We need a round cover for the sound opening in a toy dinosaur's white chest. It should catch the eye, let the sound of a 27 mm speaker out and keep small fingers off it.

Datum is the centre of the opening on the chest's surface, z outward, x across the toy. Along y the chest is nearly flat; across x it bows away, by about 1.5 mm at 16 mm from the middle. At x = ±12.9 the opening has straight edges, clear for 3 mm each way from y = 0. These edges end in ledges 5 mm behind the datum, and behind the ledges there is room out to x = ±13.6. The speaker lies deeper still.

The cover goes on from outside in one push, without tools, and isn't meant to come off. 100,000 a year.

A disc 32.1 mm across covers the opening with a broad rim. It is moulded in ABS and sprayed blue, so that it stands out from the white chest. The skirt is cut to the bowed chest surface, which closes the gap all round.

Twenty curved vanes, 1 mm thick, run from a domed hub to the rim. At the outside, where they stand furthest apart, the gap is at most 2.7 mm: open to sound, too narrow for a finger.

Two hooks hang from the rim, 1 mm thick and 4.8 wide. Their barbs reach x = 13.3, so each catches about 0.4 mm under its ledge. Snapping in bends 5 mm of hook by that much: 1.5 x 1 x 0.37 / 25 = 2.2 % strain, which ABS takes once.

The barbs would need slides in the mould. Slots in the rim above them let the cavity reach through instead, so a plain two-part mould is enough.

The part in build123d (millimetres):

```python
"""Grille."""

import math
from functools import cache
from build123d import *

def tan(degrees):
    return math.tan(math.radians(degrees))


def polar(at, radius, degrees):
    return at[0] + radius * math.cos(math.radians(degrees)), at[1] + radius * math.sin(math.radians(degrees))


def both(half):
    """A half outline and its mirror image; corners are (a, b) or (a, b, radius)."""
    return half + [(-p[0], *p[1:]) for p in reversed(half) if p[0]]


def oblong(a0, a1, b0, b1, radius=0):
    return [(a0, b0, radius), (a1, b0, radius), (a1, b1, radius), (a0, b1, radius)]


DRAFT = 1.0
RIB_DRAFT = 0.6
BELLY_ROWS = [  # u, keel, half width and height of the crease, height of the chamfer at FLANK_X
    (-78, 13, 10, 15, 56), (-73, 2.5, 13, 5.5, 45), (-67, -9, 16.5, -5, 32), (-59, -20, 20, -15.5, 13), (-49, -30, 21.5, -26.4, -2),
    (-40, -38.5, 22.5, -34.5, -15), (-30, -45, 25.5, -40.3, -26), (-16, -48.3, 26.8, -44.3, -32), (0, -48.6, 27, -44.8, -32.5), (16, -48.6, 27, -44.8, -32),
    (32, -47.5, 26, -44, -28), (44, -41, 22, -37.5, -17), (54, -29, 18, -26.5, -2), (64, -14.5, 14.5, -12.5, 16), (76, 5, 11, 6.5, 38)]
FLANK_X = 40
GRILLE_AT, GRILLE_TILT, GRILLE_D, GRILLE_FACE = (-49, -30), 45, 32.6, 1.5
VANES, VANE_R, VANE_SWEEP, VANE_T = 20, (3.2, 11.7), 32, 1
HOOK_X, HOOK_HALF, HOOK_T, HOOK_BARB, HOOK_Z = 12.8, 2.4, 1, 0.4, -5
CUT = Mode.SUBTRACT


def FRONT(x, z, y):
    return Vector(x, y, z)


def PLAN(x, y, z):
    return Vector(x, y, z)


def inset(corners, by):
    """The outline moved inward, with its corner radii."""
    ring = [Vector(*p[:2]) for p in corners]
    hand = math.copysign(1, sum(a.cross(b).Z for a, b in zip(ring, ring[1:] + ring[:1])))
    moved = []
    for k, p in enumerate(corners):
        a, b = (ring[k] - ring[k - 1]).normalized(), (ring[(k + 1) % len(ring)] - ring[k]).normalized()
        q = ring[k] + Vector(-a.Y - b.Y, a.X + b.X) * (hand * by / (1 + a.dot(b)))
        radius = max(p[2] - by * math.copysign(1, hand * a.cross(b).Z), 0.2) if p[2:] and p[2] else 0
        moved.append((q.X, q.Y, radius))
    return moved


def outline(view, height, corners):
    """A closed wire of lines and corner arcs."""
    ring, edges, spans = [view(*p[:2], height) for p in corners], [], []
    for k, p in enumerate(corners):
        here, a, b = ring[k], ring[k - 1] - ring[k], ring[(k + 1) % len(ring)] - ring[k]
        if p[2:] and p[2]:
            half = math.radians(a.get_angle(b)) / 2
            leg = min(p[2] / math.tan(half), 0.47 * a.length, 0.47 * b.length)
            a, b = a.normalized(), b.normalized()
            crown = here + (a + b).normalized() * (leg * (1 - math.sin(half)) / math.cos(half))
            spans.append((here + a * leg, crown, here + b * leg))
        else:
            spans.append((here,))
    for span, after in zip(spans, spans[1:] + spans[:1]):
        edges += [Edge.make_three_point_arc(*span)] if len(span) == 3 else []
        edges.append(Edge.make_line(span[-1], after[0]))
    return Wire(edges)


def stack(view, *levels, smooth=False):
    """A loft through (height, outline) levels."""
    return Solid.make_loft([outline(view, *level) for level in levels], ruled=not smooth)


def pad(view, corners, start, end, draft=DRAFT):
    """An extrusion that narrows from start to end."""
    return stack(view, (start, inset(corners, 0)), (end, inset(corners, abs(end - start) * tan(draft))))


def spun(view, at, profile):
    """A revolve of (radius, height) corners about the view's normal."""
    foot = view(*at[:2], 0)
    section = outline(lambda r, h, _: view(at[0] + r, at[1], h), 0, profile)
    return Solid.revolve(Face(section), 360, Axis(foot, view(*at[:2], 1) - foot))


def rib(view, corners, start, end):
    """A rib, given by its outline at its free end."""
    return pad(view, inset(corners, -abs(end - start) * tan(RIB_DRAFT)), start, end, RIB_DRAFT)


def twin(shape):
    return [shape, shape.mirror(Plane.YZ)]


def slope_of(rows, k, column):
    a, b = rows[max(k - 1, 0)], rows[min(k + 1, len(rows) - 1)]
    return (b[column] - a[column]) / (b[0] - a[0])


@cache
def keel_body(by=0.0):
    wires = []
    for k, (u, keel, half, crease, flank) in enumerate(BELLY_ROWS):
        rise = (flank - crease) / (FLANK_X - half)
        keel, low = keel + by * math.hypot(1, slope_of(BELLY_ROWS, k, 1)), crease + by * math.hypot(1, slope_of(BELLY_ROWS, k, 3), 0.5)
        side = flank + by * math.hypot(1, slope_of(BELLY_ROWS, k, 4), rise)
        half -= 0.45 * by
        ring = [Vector(x, u, w) for x, w in both([(half, low), (FLANK_X, side), (FLANK_X, 80)])]
        wires.append(Wire([Edge.make_three_point_arc(ring[-1], (0, u, keel), ring[0]), *(Edge.make_line(a, b) for a, b in zip(ring, ring[1:]))]))
    return Solid.make_loft(wires)


GRILLE_PLACE = Pos(0, *GRILLE_AT) * Rot(180 - GRILLE_TILT, 0, 0)


def chest_body(by=0.0):
    """The chest under the grille, in the grille's own frame."""
    return keel_body(by).moved(GRILLE_PLACE.inverse())


def hook_windows():
    return twin(rib(PLAN, oblong(HOOK_X, HOOK_X + 1.6, -3, 3), 3, HOOK_Z))


r, (hub, field) = GRILLE_D / 2, VANE_R
with BuildPart() as grille:
    add(spun(PLAN, (0, 0), [(field, GRILLE_FACE - 1.5), (field, GRILLE_FACE), (r - 0.5, GRILLE_FACE, 0.8), (r, -4), (r - 1.3, -4),
                            (r - 1.6, GRILLE_FACE - 1.5)]))
    add(chest_body(-0.05), mode=CUT)
    add(spun(PLAN, (0, 0), [(0, 0), (hub + 0.9, 0), (hub + 0.8, GRILLE_FACE - 0.2), (hub - 0.4, GRILLE_FACE - 0.2), (hub - 0.6, GRILLE_FACE + 0.4, 0.4),
                            (0, GRILLE_FACE + 0.5)]))
    with BuildSketch() as vanes:
        with BuildLine() as path:
            ThreePointArc((hub, 0), polar((0, 0), (hub + field) / 2, -0.7 * VANE_SWEEP), polar((0, 0), field + 0.5, -VANE_SWEEP))
        vane = SlotArc(path.line.edge(), VANE_T, mode=Mode.PRIVATE)
        with PolarLocations(0, VANES):
            add(vane)
    extrude(amount=GRILLE_FACE - 0.3)
    back, barb = HOOK_X - HOOK_T, HOOK_X + 0.1 + HOOK_BARB
    hook = [(back - 0.2, 1), (HOOK_X, 1), (HOOK_X, HOOK_Z), (barb, HOOK_Z), (barb, HOOK_Z - 0.3), (HOOK_X - 0.1, HOOK_Z - 1.4), (back, HOOK_Z - 1.4),
            (back - 0.1, -0.8)]
    add(twin(pad(FRONT, hook, -3, 3, 0) & pad(PLAN, oblong(0, r, -HOOK_HALF, HOOK_HALF), 1, HOOK_Z - 2)))
    add(hook_windows(), mode=CUT)

result = grille.part
```
